This is the rear cover of a reception robot's screen head, seen by every visitor who walks past. Coordinates start at the centre of the face: x across, y up, z backward.

- It meets the front shell at z 12. The outline there is 174 wide, y −150 to 138, with 30 mm corner radii below and 18 above. The front has a locating lip along both sides.
- Screws run along z: into the front shell at (±52, −133, 12), and M3 into spacers that end at (±52, 108, 84).
- The head tilts 25 degrees each way about an axis at y 52, z 72, from a rest position leaning back 16.5 degrees. The upright neck is 50 wide, lies 3 to 28 behind that axis and leaves downward.
- A 34 mm round grille, 0.8 thick, sits on each side at y 79, z 67, over a microphone.
- A camera sits behind the front at y 141.
- 1,000 a year.

The neck decides the form. A full-depth chin would swing into it, so the lower back sweeps up from y −150 at the joint to about y 0 at 72 mm depth. The neck's window is 55 mm wide, 2.5 mm clear on each side.

It is moulded in ABS with a 2.5 mm wall, then painted. The crown climbs 8 mm between the joint and z 72, which would lock in a straight pull. So the cover leaves its mould 11 degrees upward, and the neck window follows that direction.

The screws still run straight along z. Their seats are therefore cones that widen outward, open both to the screwdriver and to the slanted pull, with 2.5 mm of floor under each head.

Each ear has a 28 mm opening in a 34.6 mm recess, which leaves the grille a ledge to be bonded to. These face sideways and need a slide each. A rounded hump covers the camera, and a shallow rebate takes the front's lip. The rebate is 2.4 mm deep, and square lower ends would lock in the slanted pull by 0.5 mm. So its ends slope 14 degrees, from y ±112 at the rebate's floor to y ±112.6 at the joint, which leaves the lower ones 3 degrees of draft.

CAD program (CadQuery, mm):

```python
"""Head back."""

import math
from functools import cache
import cadquery as cq

X, Y, Z = cq.Vector(1, 0, 0), cq.Vector(0, 1, 0), cq.Vector(0, 0, 1)
SIDES = (1, -1)  # the robot's right, then its left
THIN = 2.5
SEAM = 0.4
SHEET = 2
CLEAR = {3: 3.4, 4: 4.5, 5: 5.5, 6: 6.2}
CUP_BORE, CUP_FLOOR = {3: 7, 4: 9}, 2.5  # sunk screw seats in the mouldings
GRILLE_T = 0.8
HEAD_SPLIT, HEAD_HALF, HEAD_CHIN, HEAD_CROWN, HEAD_RADII = 12, 87, -150, 138, (30, 18)
HEAD_ROWS = [(HEAD_SPLIT - 24, HEAD_CHIN - 7, HEAD_CROWN - 3.6, HEAD_HALF + 1.2, *HEAD_RADII),
             (HEAD_SPLIT, HEAD_CHIN, HEAD_CROWN, HEAD_HALF, *HEAD_RADII), (18, -147, 139, 86.7, 31, 19),
             (23, -134, 139.7, 86.4, 34, 19.5), (36, -86, 141.6, 85.8, 38, 21), (59, -28, 145, 84.6, 38, 24),
             (72, 1, 146, 84, 34, 27), (86, 19, 143.5, 83.3, 30, 31), (98, 35, 132, 77, 28, 32),
             (106, 51, 116, 62, 24, 26), (110, 67, 99, 38, 13, 13)]
HEAD_PULL = 11  # the back leaves its mould this far above the face's normal
CAMERA_UP = 141
CAMERA_LUG_D = 25
EAR_UP, EAR_DEPTH, EAR_D = 79, 67, 34
NECK_WINDOW = (55, -42.5, 44)  # width, from, to, as seen along that pull


def turn(angle, length=1.0):
    """The two components of a length at an angle."""
    return length * math.cos(math.radians(angle)), length * math.sin(math.radians(angle))


HEAD_DRAW = cq.Plane((0, 0, 0), X, (0, *turn(90 - HEAD_PULL)))
EAR = {s: cq.Plane((s * 84.2, EAR_UP, EAR_DEPTH), Y, (s, 0, 0.05)) for s in SIDES}
CHIN_SCREWS, HEAD_SPACERS, HEAD_SPACER = [(s * 52, -133) for s in SIDES], [(s * 52, 108) for s in SIDES], 70


def peg(at, way, d, length, draft):
    """A round pin from a point along a direction; with draft it widens on its way."""
    return cq.Solid.makeCone(d / 2, d / 2 + length * math.tan(math.radians(draft)), length, at, way)


def slab(x=(-600, 600), y=(-600, 600), z=(-600, 1300)):
    """All that lies between the given limits."""
    return cq.Solid.makeBox(x[1] - x[0], y[1] - y[0], z[1] - z[0], cq.Vector(x[0], y[0], z[0]))


def eased(rows, count):
    """Rows at even steps, on curves that pass through the given ones and never overshoot them."""
    steps = [math.hypot(b[0] - a[0], max(abs(v - u) for u, v in zip(a[1:5], b[1:5]))) for a, b in zip(rows, rows[1:])]
    rates = [[(v - u) / h for u, v in zip(a, b)] for a, b, h in zip(rows, rows[1:], steps)]
    inner = [[2 * p * q / (p + q) if p * q > 0 else 0 for p, q in zip(a, b)] for a, b in zip(rates, rates[1:])]
    slopes, out = [rates[0], *inner, rates[-1]], []
    for i in range(count):
        s, k = i * sum(steps) / (count - 1), 0
        while k < len(steps) - 1 and s > steps[k]:
            s, k = s - steps[k], k + 1
        t, h = s / steps[k], steps[k]
        out.append([(1 + 2 * t) * (1 - t) ** 2 * a + t * (1 - t) ** 2 * h * p + t * t * (3 - 2 * t) * b + t * t * (t - 1) * h * q
                    for a, b, p, q in zip(rows[k], rows[k + 1], slopes[k], slopes[k + 1])])
    return out


def stations(rows, inset, count):
    """Sections (z, y0, y1, x0, x1, ...) of the body that lies an even wall inside the rows; z is called x below."""
    fine = eased(rows, 800)
    first, last = rows[0][0] + inset, rows[-1][0] - inset
    kept = [r for r in fine if first - 1e-6 <= r[0] <= last + 1e-6]
    out = []
    for i in range(count):
        row = kept[round(i * (len(kept) - 1) / (count - 1))]
        x = {0: first, count - 1: last}.get(i, row[0])
        near = [(r, math.sqrt(inset**2 - (r[0] - x) ** 2)) for r in fine if abs(r[0] - x) < inset] or [(row, 0)]
        limits = [max(r[k] + e for r, e in near) if k % 2 else min(r[k] - e for r, e in near) for k in range(1, 5)]
        out.append((x, *limits, *row[5:]))
    return out


def tablet(z, y0, y1, half, low_r, high_r):
    """A section across Z: a rectangle with one radius at its lower corners and another at its upper ones."""
    corners = [(half - high_r, y1 - high_r, high_r), (high_r - half, y1 - high_r, high_r),
               (low_r - half, y0 + low_r, low_r), (half - low_r, y0 + low_r, low_r)]
    arcs = [[cq.Vector(x, y, z) + cq.Vector(*turn(90 * k + a, r), 0) for a in (0, 45, 90)]
            for k, (x, y, r) in enumerate(corners)]
    return cq.Wire.assembleEdges([edge for a, b in zip(arcs, arcs[1:] + arcs[:1])
                                  for edge in (cq.Edge.makeThreePointArc(*a), cq.Edge.makeLine(a[2], b[0]))])


def tray(z0, z1, y0, y1, half, radii, draft=0.0):
    """A rounded prism along Z that widens from z0 to z1 by its draft."""
    more = abs(z1 - z0) * math.tan(math.radians(draft))
    return cq.Solid.makeLoft([tablet(z0, y0, y1, half, *radii),
                              tablet(z1, y0 - more, y1 + more, half + more, *(r + more for r in radii))], True)


@cache
def head_skin(inset):
    rows = [(z, chin, crown, -half, half, low, high) for z, chin, crown, half, low, high in HEAD_ROWS]
    sections = []
    for z, chin, crown, _, half, low, high in stations(rows, inset, 48):
        sections.append(tablet(z, chin, crown, half, *(min(r - inset, 0.46 * (crown - chin)) for r in (low, high))))
    lug = peg(cq.Vector(0, CAMERA_UP, HEAD_SPLIT) - HEAD_DRAW.zDir * 4, HEAD_DRAW.zDir,
              CAMERA_LUG_D - 0.3 - 2 * inset, 26 - inset, -2)
    return cq.Workplane(obj=lug).edges(">Z").fillet(9 - inset).union(cq.Solid.makeLoft(sections))


def head_outline(z0, z1, inset):
    return tray(z0, z1, HEAD_CHIN + inset, HEAD_CROWN - inset, HEAD_HALF - inset, [r - inset for r in HEAD_RADII])


def neck_window():
    width, low, high = NECK_WINDOW
    return tray(38, 135, low, high, width / 2, (3, 3), 1).moved(cq.Location(HEAD_DRAW))


def ear_port(side, reach=3):
    """The microphone's opening, with the seat of its grille."""
    hole = peg(EAR[side].origin - X * (side * 5), X * side, EAR_D - 6, 5 + reach, 1)
    seat = peg(EAR[side].origin - X * (side * 3), X * side, EAR_D + 0.6, 3 + reach, 1)
    return hole.fuse(seat.intersect(slab(z=(-GRILLE_T, 200)).moved(cq.Location(EAR[side]))))


HEAD_CUPS = [(x, y, HEAD_SPLIT) for x, y in CHIN_SCREWS] + [(x, y, HEAD_SPLIT + SHEET + HEAD_SPACER) for x, y in HEAD_SPACERS]


def funnel(at, d, length=30):
    """A cone on a level seat, open both to a screw along Z and to the slanted pull of the head's mould."""
    shift = length * math.tan(math.radians(HEAD_PULL)) / 2
    seat = cq.Vector(at)
    mouth = cq.Wire.makeCircle(d / 2 + shift + 0.5, seat + cq.Vector(0, shift, length), Z)
    return cq.Solid.makeLoft([cq.Wire.makeCircle(d / 2, seat, Z), mouth], True)


back = head_skin(0).intersect(slab(z=(HEAD_SPLIT, 200))).cut(head_skin(THIN))

# The rebate for the front's lip; its ends slope 3 degrees more than the pull, so that the lower ones don't lock
floor = HEAD_SPLIT + 2 + SEAM
back = back.cut(head_outline(HEAD_SPLIT - 1, floor, 1.2).intersect(
    tray(floor, HEAD_SPLIT - 2, -112, 112, HEAD_HALF + 5, (1, 1), HEAD_PULL + 3)))

for p in HEAD_CUPS:
    back = back.union(head_skin(1).intersect(funnel(p, CUP_BORE[3] + 4)))
for p in HEAD_CUPS:
    back = back.cut(funnel(cq.Vector(p) + Z * CUP_FLOOR, CUP_BORE[3])).cut(funnel(p, CLEAR[3]))

back = back.cut(neck_window())
for s in SIDES:
    back = back.cut(ear_port(s))

result = back
```
